A motor's rotor carries magnets round a steel core, out to 68 mm diameter, and needs a ring at each end to close off the magnets and to take balancing weight. The shaft seat is 34.03 mm across. In front, a 38 mm shoulder stands 8 mm ahead of the core; behind, the seat runs on for 10 mm. A glass band is wound over the magnets at 68 mm and laps 4 mm onto each ring. The rotor turns at 3000 rpm and reaches about 100 °C. Its ends must not draw flux away from the magnets. Two rings a motor make 6,000 a year.

Steel against the magnets' ends would short part of their flux, so the ring is aluminium 6061-T6, turned from tube. It is 8 mm wide and, in front, fills the space between shoulder and core.

The bore is 33.95 mm, 0.08 mm tight on the shaft. Aluminium grows faster than steel: 80 degrees of warming takes off 0.03 mm and leaves 0.05 mm of grip. The outside is 67.9 mm, just under the magnets, so the band runs onto it without a step up.

Twelve 5 mm holes on a 52 mm circle take balancing putty. Adding weight there, every 30 degrees, avoids drilling into the core or the magnets. The edges have 0.5 mm bevels, which lead the ring onto the shaft.

CAD program (FreeCAD, mm):

```python
"""Balance ring."""

import FreeCAD as App
import Part
from FreeCAD import Vector

CORE_D, CORE_BORE = 60, 34
MAGNET_T = 4
ROTOR_D = CORE_D + 2 * MAGNET_T
RING_D, RING_BORE = ROTOR_D - 0.1, CORE_BORE - 0.05  # 0.08 tight, and 0.05 at 100 C
RING_W, RING_HOLES, RING_HOLE_D, RING_HOLE_R = 8, 12, 5, 26


def half_section(points):
    """A face through (radius, z), to be revolved about z."""
    corners = [Vector(r, 0, z) for r, z in points]
    return Part.Face(Part.makePolygon(corners + corners[:1]))


bore, rim = RING_BORE / 2, RING_D / 2
ring = half_section([(bore + 0.5, 0), (rim - 0.5, 0), (rim, 0.5), (rim, RING_W - 0.5), (rim - 0.5, RING_W), (bore + 0.5, RING_W), (bore, RING_W - 0.5), (bore, 0.5)]).revolve(Vector(0, 0, 0), Vector(0, 0, 1), 360)

holes = []  # for balancing putty
for i in range(RING_HOLES):
    hole = Part.makeCylinder(RING_HOLE_D / 2, RING_W + 2, Vector(RING_HOLE_R, 0, -1))
    hole.rotate(Vector(0, 0, 0), Vector(0, 0, 1), i * 360 / RING_HOLES)
    holes.append(hole)

result = ring.cut(holes)
Part.show(result)
```
